This part is the movable upper seat of a motorcycle's suspension spring. It screws along an M42 x 1 steel sleeve and is turned under load with a hook spanner for 60 mm rings, whose nose is 5 mm wide and 2.5 mm high.

The spring stands against its lower face. It has a ground end, 48 mm inside and 72 mm outside, must be kept central on the sleeve, and pushes with up to 10.7 kN. A flat lock ring, 60 mm across and 3 mm thick, jams down on the upper face. Spray, grit and salt reach the thread. The yearly number is 60,000, and the part should cost little more than a stamping.

A plain 3 mm ring would have only three threads under the full spring load and nothing to centre the coil. Drawing a collar down from the same 3 mm blank gives both. The collar is 46.5 mm across and 8 mm deep, enters the spring with 0.75 mm a side, and lengthens the M42 x 1 thread to 8 mm.

It also shortens the lever on the flange. The spring bears at about 54 mm diameter, 3.75 mm outside the collar. So 10.7 kN over π x 46.5 mm bends the 3 mm flange to about 180 MPa, half the yield of S355.

The draw leaves 4 mm outer radii and a 1 mm corner under the flange. The outside is 60 mm, with twelve slots 6 mm wide and 3 mm deep for the spanner. The ring is pressed, pierced, threaded and chromed.

The model, in FreeCAD:

```python
"""Adjusting ring."""

import FreeCAD as App
import Part
from FreeCAD import Vector

SLEEVE_D = 42
RING_D = 60
RING_T = 3
RING_R = 1
SLOTS = 12
SLOT_W = 6
SLOT_DEPTH = 3
PILOT_D, PILOT_H, PILOT_R = 46.5, 8, 1  # a drawn collar stiffens the ring and centres the spring


def rims(shape, d, *heights):
    """Picks the round edges of diameter d at these heights."""
    return [
        e
        for e in shape.Edges
        if isinstance(e.Curve, Part.Circle)
        and abs(2 * e.Curve.Radius - d) < 0.01
        and any(abs(e.Curve.Center.z - z) < 0.01 for z in heights)
    ]


ring = Part.makeCylinder(RING_D / 2, RING_T)
slot = Part.makeBox(
    2 * SLOT_DEPTH, SLOT_W, RING_T, Vector(RING_D / 2 - SLOT_DEPTH, -SLOT_W / 2, 0)
)  # for a hook spanner
ring = ring.cut(
    [slot.rotated(Vector(0, 0, 0), Vector(0, 0, 1), i * 360 / SLOTS) for i in range(SLOTS)]
)
upright = [e for e in ring.Edges if abs(e.Vertexes[0].Z - e.Vertexes[-1].Z) > 0.01]
ring = ring.makeFillet(RING_R, upright)

collar = Part.makeCylinder(PILOT_D / 2, PILOT_H, Vector(0, 0, -PILOT_H))
bore = Part.makeCylinder(PILOT_D / 2 - RING_T, PILOT_H, Vector(0, 0, RING_T - PILOT_H))
ring = ring.fuse(collar).removeSplitter().cut(bore).removeSplitter()

ring = ring.makeFillet(PILOT_R, rims(ring, PILOT_D, 0))
ring = ring.makeFillet(PILOT_R + RING_T, rims(ring, PILOT_D - 2 * RING_T, RING_T))
ring = ring.makeFillet(PILOT_R + RING_T, rims(ring, PILOT_D, -PILOT_H))

result = ring.cut(
    Part.makeCylinder(SLEEVE_D / 2, PILOT_H + RING_T + 2, Vector(0, 0, -PILOT_H - 1))
)
Part.show(result)
```
